This is the mounting face at the end of a small palletizing arm, where a claw or a suction cup goes on. Origin is the wrist axis, in the arm's mid-plane; x runs forward.

Two wrist brackets, each 6 mm thick with inner faces 17.8 mm apart, reach forward to x = 26.5. M3 screws come through them from both sides at x = 14.5 and 22.5, 7 mm below the axis. Tools need M3 threads at (29.5, 0), (44.5, 0) and (34.5, ±9.5), usable from above and below. The claw's sheet frame rests on top, 3 mm below the axis, and has a window 30.4 mm wide for this piece. The claw's servo begins 11.5 mm below the axis.

A jammed claw pushes up or down with up to 125 N at x = 40. We make 300 arms a year, for indoor use.

Height is tight: from the claw frame at 3 mm below the axis to the servo at 11.5. An 8 mm plate leaves 0.5 mm over the servo and puts the brackets' screws in the middle of its edge, with 2.5 mm of metal above and below each thread.

In plan it has a 17.8 mm wide tongue from x = 10 that fits between the brackets, and a 29.8 mm wide head from 28.5 to 50, flush with their outsides and inside the frame's window. The step lies 2 mm ahead of the brackets' ends, so its 2 mm corner radius, left by the cutter, doesn't touch them.

The jammed claw's 125 N acts 21.5 mm ahead of the bracket screws' middle. Over their 8 mm spacing that makes about 336 N up and down. The 125 N itself adds 62.5 N at the front pair and takes as much off the rear one, so the front pair carries about 398 N and the rear pair 273 N, shared by both sides: 199 N on a front screw. Aluminium 6061, milled from a block, is ample. All threads go right through, so tools can be screwed on from either face.

The model, in build123d:

```python
"""Tool plate. Its underside lies on z = 0, 11 mm below the wrist axis."""

from build123d import *

BEARING_LIP = 1.1
THICK_SHIM = 1
BRACKET_T = 6
FORE_Y = 18
BRACKET_Y = FORE_Y - 2 * THICK_SHIM - BEARING_LIP - BRACKET_T
BRACKET_TOE = 26.5
BRACKET_SCREWS = (14.5, 22.5)
TOOL_T, TOOL_REAR, TOOL_TIP, TOOL_CORNER = 8, 10, 50, 2
CLAW_SCREWS = [(34.5, -9.5), (34.5, 9.5)]
TOOL_HOLES = [(29.5, 0), (44.5, 0), *CLAW_SCREWS]
DOWN = (Align.CENTER, Align.CENTER, Align.MAX)
X, Y, Z = Vector(1, 0, 0), Vector(0, 1, 0), Vector(0, 0, 1)


def facing(point, way, x=None):
    """A place whose z points along way."""
    return Plane(origin=point, x_dir=x, z_dir=way).location


def beneath(points, z=0):
    return [facing((*p, z), -Z, X) for p in points]


def blend(sketch, radius, *points):
    """Rounds the sketch's corners that lie nearest to the points."""
    fillet([sketch.vertices().sort_by_distance((*p, 0))[0] for p in points], radius)


def drilled(places, d, depth=None):
    with Locations(*places):
        Hole(d / 2, depth) if depth is None else Cylinder(d / 2, depth, align=DOWN, mode=Mode.SUBTRACT)


step = BRACKET_TOE + TOOL_CORNER
with BuildPart() as plate:
    with BuildSketch() as outline:
        with Locations((TOOL_REAR, 0)):
            Rectangle(TOOL_TIP - TOOL_REAR, 2 * BRACKET_Y, align=(Align.MIN, Align.CENTER))
        with Locations((step, 0)):
            Rectangle(TOOL_TIP - step, 2 * (BRACKET_Y + BRACKET_T), align=(Align.MIN, Align.CENTER))
        blend(outline, TOOL_CORNER, (step, BRACKET_Y), (step, -BRACKET_Y))
    extrude(amount=TOOL_T)
    drilled(beneath(TOOL_HOLES), 3)  # M3
    drilled([facing((x, BRACKET_Y, TOOL_T / 2), Y) for x in BRACKET_SCREWS], 3)  # M3

result = plate.part
```
